This cover closes the cell bay on top of a toy. Safety rules say that it opens only with a tool and that its screw stays with it.

It lies on a ledge in a recess 21.8 mm wide with a half-round front. Take the centre of that half-round, at ledge height, as datum. A fixed plate on the same ledge begins 59 behind; beneath its edge is a free slot 8.2 wide and 2.3 deep. The screw boss is 4.7 ahead, with its top 2.2 below the ledge; above that top a space 10 across is free about its axis. Its pilot hole is 1.7, opened to 2.4 for the first 1.5. The screw is a 2.2 × 8 tapping screw of 0.8 pitch with a 4.2 head. The cell's top comes to 0.5 below the ledge. At the front the recess's rim has a gap 7 wide, which the cover should fill out to 12.4 ahead. Volume: 100,000 a year.

One screw is enough if the far end hooks in, so a tab 6 wide and 1.4 thick goes 1.2 under the fixed plate. The cover tilts in tab first and is screwed down at the front.

I mould it in ABS. The plate is 21.4 wide, which leaves 0.2 a side in the recess, and a low rim runs round its top. A 6.6 mm lip fills the gap at the front. The underside stays flat over the cell, where there is only 0.5 mm to spare.

At the screw, a cup goes down 2.2 to sit on the boss and sink the head. Its floor is 1.4 thick: 0.6 bored to 2.4, then a collar of 0.8 with a 1.7 hole. The screw cuts its thread through that collar. When it has left the boss, the collar still holds it, so it stays in the cover.

CAD program (build123d, mm):

```python
"""Battery cover. The brief's datum lies at (JAW_X, 0, LEDGE_Z); x runs to the rear, z up."""

import math
from build123d import *

WALL = 1.5
DRAFT = 1
RIB_DRAFT = 0.7
PLAY = 0.2  # between faces that rub
LEAD_IN = 0.3
JAW_X, JAW_W, GUM_Z, LEDGE_Z = 25.7, 25.2, 22, 20.5
RECESS_W = 21.8
LID_SCREW_X, LID_SEAT_Z, LID_END, LID_LIP, LID_TAB = 21, 18.3, 84.3, 6.6, (2.5, 6, 1.4)
LID_RIM = (1.3, 0.4)
LID_COLLAR_T = 0.8
PILOT_D = 1.7
SCREW_CLEAR_D, COUNTERBORE_D, CUP_D, CUP_FLOOR = 2.4, 4.8, 7.4, 1.4
LOW, HIGH = (Align.CENTER, Align.CENTER, Align.MIN), (Align.CENTER, Align.CENTER, Align.MAX)


def slope(angle):
    return math.tan(math.radians(angle))


def up(z):
    return Plane.XY.offset(z)


def span(x0, x1, width, radius=0):
    """A rectangle from x0 to x1, centred across."""
    with BuildSketch() as outline:
        with Locations(((x0 + x1) / 2, 0)):
            RectangleRounded(x1 - x0, width, radius) if radius else Rectangle(x1 - x0, width)
    return outline.sketch


def tongue(centre, end, width):
    """An outline that is round about centre at its front and square at end."""
    with BuildSketch() as outline:
        with BuildLine():
            Polyline((centre, -width / 2), (end, -width / 2), (end, width / 2), (centre, width / 2))
            ThreePointArc((centre, width / 2), (centre - width / 2, 0), (centre, -width / 2))
        make_face()
    return outline.sketch


def drafted(outline, z0, z1, draft=DRAFT):
    """The outline raised or sunk from z0 to z1, narrowing on the way."""
    prism = Solid.extrude(Pos(0, 0, z0) * outline.face(), Vector(0, 0, z1 - z0))
    return prism.draft(prism.faces().sort_by(Axis.Z)[1:-1], Plane((0, 0, z0), z_dir=(0, 0, z1 - z0)), draft)


def post(x, y, diameter, z0, z1, draft=RIB_DRAFT):
    """A round boss or core pin that grows from z0 and has its diameter at its tip, z1."""
    plane = Plane((x, y, z0), z_dir=(0, 0, z1 - z0))
    return Solid.make_cone(diameter / 2 + abs(z1 - z0) * slope(draft), diameter / 2, abs(z1 - z0), plane)


with BuildPart() as cover:
    with BuildSketch(up(LEDGE_Z)):
        add(tongue(JAW_X, LID_END, RECESS_W - 2 * PLAY))
        add(span(JAW_X - JAW_W / 2 + 0.2, JAW_X, LID_LIP))
    extrude(amount=WALL + LID_RIM[1])
    chamfer(cover.faces().sort_by(Axis.Z)[-1].edges(), LEAD_IN)
    add(drafted(tongue(JAW_X, LID_END - LID_RIM[0], RECESS_W - 2 * PLAY - 2 * LID_RIM[0]), GUM_Z + LID_RIM[1], GUM_Z, 30), mode=Mode.SUBTRACT)
    add(post(LID_SCREW_X, 0, CUP_D, LEDGE_Z, LID_SEAT_Z))
    with Locations((LID_END + 0.35, 0, LEDGE_Z)):
        Box(*LID_TAB, align=HIGH)
    add(post(LID_SCREW_X, 0, COUNTERBORE_D + 0.4, GUM_Z, LID_SEAT_Z + CUP_FLOOR), mode=Mode.SUBTRACT)
    with Locations((LID_SCREW_X, 0, LID_SEAT_Z)):
        Cylinder(SCREW_CLEAR_D / 2, CUP_FLOOR - LID_COLLAR_T, align=LOW, mode=Mode.SUBTRACT)
        Cylinder(PILOT_D / 2, CUP_FLOOR, align=LOW, mode=Mode.SUBTRACT)

result = cover.part
```
